- Covers a hand hole in a round steel mast, through which a fitter changes an air line.
- The mast is 215.9 outside, with a 4.76 wall that may be drilled and tapped.
- The hole is 110 across, cut square to the mast's axis, with its centre 95 above the plate on which the mast stands.
- Upright ribs at 45° to either side of the hole leave 42° free each way. Above, the space ends 185 over the plate.
- No load. It keeps dust and fingers out, and comes off from outside with a hand tool.
- Dry hall; 60 a year.

A flat cover would touch a round mast along one line only, so this one is rolled to the mast's 215.9 diameter. It is cut from 1.9 mm DC01, which rolls easily and is stiff enough for a cover without load.

It measures 130 round the curve and 150 high. That overlaps the hole by 20 above and below and by about 7 at each side, and its 34° each way stays clear of the ribs. Two M4 screws, 128 apart on the upright centre line, hold it; there the overlap is widest and the mast's surface runs straight. The corners are rounded to 8 because hands pass close to them.

CAD program (CadQuery, mm):

```python
"""Mast hatch, drawn about the mast's axis: z = 0 is the hole's centre, 95 over the plate, and y points out through the hole."""

from math import cos, degrees, radians, sin
import cadquery as cq

T2 = 1.9
CLEAR = {4: 4.5, 5: 5.5, 6: 6.6, 8: 9, 10: 11, 12: 13.5, 16: 17.5}
HATCH_W = 130
HATCH_H = 150
HATCH_R = 8
HATCH_SCREWS = 128
MAST_D = 215.9


def polar(radius, angle):
    return radius * cos(radians(angle)), radius * sin(radians(angle))


d = MAST_D

half = degrees(HATCH_W / (d + T2))
cover = (
    cq.Workplane("XY")
    .moveTo(*polar(d / 2, 90 - half))
    .lineTo(*polar(d / 2 + T2, 90 - half))
    .threePointArc((0, d / 2 + T2), polar(d / 2 + T2, 90 + half))
    .lineTo(*polar(d / 2, 90 + half))
    .threePointArc((0, d / 2), polar(d / 2, 90 - half))
    .close()
    .extrude(HATCH_H / 2, both=True)
    .edges()
    .filter(lambda edge: edge.Length() < 2 * T2)
    .fillet(HATCH_R)
)
screws = (
    cq.Workplane("XZ")
    .pushPoints([(0, s * HATCH_SCREWS / 2) for s in (-1, 1)])
    .circle(CLEAR[4] / 2)
    .extrude(-d)
)

result = cover.cut(screws)
```
